- A toothed belt, 6 mm wide and on edge, runs 1,160 mm between pulleys in a rail's open channel. When it is slack it must not drop to the channel's floor. Two of these pieces catch it on the way.
- Datum: channel's floor and centre line. Walls at y = ±20.
- Belt runs at y = ±5.4 to ±6.7, their lower edges at z = 7.5.
- The carriage passes over. Its belt holder sweeps y = -2.5 to 16 down to z = 2.3, widening to y = -4.6 above z = 7.6. A cam sweeps y = -18.5 to -12.5 down to z = 11.5. All else stays above z = 16.5.
- Slot for M5 nuts along y = -10, throat 6.2, depth 6.3, with a 4 mm locating hole in its bottom 13 mm from the guide's middle.
- 400 a year; no load but the belt's weight and slap.

The passing carriage draws most of this section. What is left is a saddle 40 mm long and 39.4 mm wide, with a lane from y = -3.2 to 16.7 whose floor is only 1.5 mm thick. The belt holder clears that floor by 0.8 mm and the lane's sides by 0.7 mm.

Beside the lane a 5 mm step lies 2.5 mm under the near belt run, and an 8.5 mm shoulder beyond it limits sideways slap while passing 3 mm under the cam. The far run has to drop 6 mm before the lane's floor catches it. The far wall is 13 mm high, 3 mm thick and has a narrow slit.

Sintered PA12 suits the stepped shape and is kind to the belt. One countersunk M5 holds the guide. A printed peg keys in the slot and drops into the locating hole, so one screw is enough and nobody measures its place.

CAD program (build123d, mm):

```python
"""Belt guide. A saddle that catches the long belt runs if they sag or slap; the carriage passes over it."""

from build123d import *

BOTTOM = (Align.CENTER, Align.CENTER, Align.MIN)
LEAD_IN = 0.3
M5_CLEAR = 5.5
M5_SINK = 11.2
RAIL_W = 80
CELL = 20
CHANNEL_W = RAIL_W - 2 * CELL
FLOOR_SLOT_Y = CELL / 2
SLOT_THROAT = 6.2
SLOT_DEPTH = 6.3
PEG_HOLE, PEG_PLAY, PEG_L = 4, 0.4, 8.5  # holes in the slots' bottoms, which place the printed pieces along the rail
BLOCK_W, BLOCK_T = CHANNEL_W - 0.6, 5
GUIDE_L = 40
GUIDE_FAR_H = 13
GUIDE_NEAR_H = 8.5
GUIDE_SLIT = 1.5
GUIDE_NEAR_Y, GUIDE_LANE, GUIDE_FLOOR, GUIDE_PEG = -10.5, (-3.2, 16.7), 1.5, -13  # the carriage's belt holder passes in the lane


def block(xs, ys, zs):
    """A box between limits."""
    return Solid.make_box(xs[1] - xs[0], ys[1] - ys[0], zs[1] - zs[0], Plane((xs[0], ys[0], zs[0])))


def about(size, middle=0):
    return middle - size / 2, middle + size / 2


def turned(profile):
    """A solid of revolution about z from its (radius, z) corners."""
    with BuildPart() as part:
        with BuildSketch(Plane.XZ):
            Polygon(*profile, align=None)
        revolve(axis=Axis.Z)
    return part.part


def slot_peg():
    """Keys a printed piece in a slot, and its tip in the hole at the slot's bottom; the rail's face is z = 0."""
    key, tip, shoulder = (SLOT_THROAT - 0.6) / 2, (PEG_HOLE - PEG_PLAY) / 2, 0.8 - SLOT_DEPTH
    return turned([(0, 0), (0, -PEG_L), (tip - 2 * LEAD_IN, -PEG_L), (tip, 2 * LEAD_IN - PEG_L), (tip, shoulder), (key - 2 * LEAD_IN, shoulder), (key, shoulder + 2 * LEAD_IN), (key, 0)])


peg, (near, far) = slot_peg(), GUIDE_LANE
with BuildPart() as guide:
    with BuildSketch(Plane.YZ):
        Polygon((-BLOCK_W / 2, 0), (BLOCK_W / 2, 0), (BLOCK_W / 2, GUIDE_FAR_H), (far, GUIDE_FAR_H), (far, GUIDE_FLOOR), (near, GUIDE_FLOOR), (near, BLOCK_T),
                (GUIDE_NEAR_Y, BLOCK_T), (GUIDE_NEAR_Y, GUIDE_NEAR_H), (-BLOCK_W / 2, GUIDE_NEAR_H), align=None)
    extrude(amount=GUIDE_L / 2, both=True)
    chamfer(guide.edges().filter_by(Axis.Z).filter_by(lambda e: abs(e.center().Y) < BLOCK_W / 2 - 1), 1)
    chamfer(guide.edges().filter_by(Axis.X).group_by(Axis.Z)[0], 2 * LEAD_IN)
    add(block(about(GUIDE_SLIT), (far, BLOCK_W / 2), (BLOCK_T, GUIDE_FAR_H)), mode=Mode.SUBTRACT)
    with Locations((0, -FLOOR_SLOT_Y, BLOCK_T)):
        Cylinder(M5_SINK / 2, GUIDE_NEAR_H, align=BOTTOM, mode=Mode.SUBTRACT)
        CounterSinkHole(M5_CLEAR / 2, M5_SINK / 2, BLOCK_T, 90)
    with Locations((GUIDE_PEG, -FLOOR_SLOT_Y)):
        add(peg)

result = guide.part
```
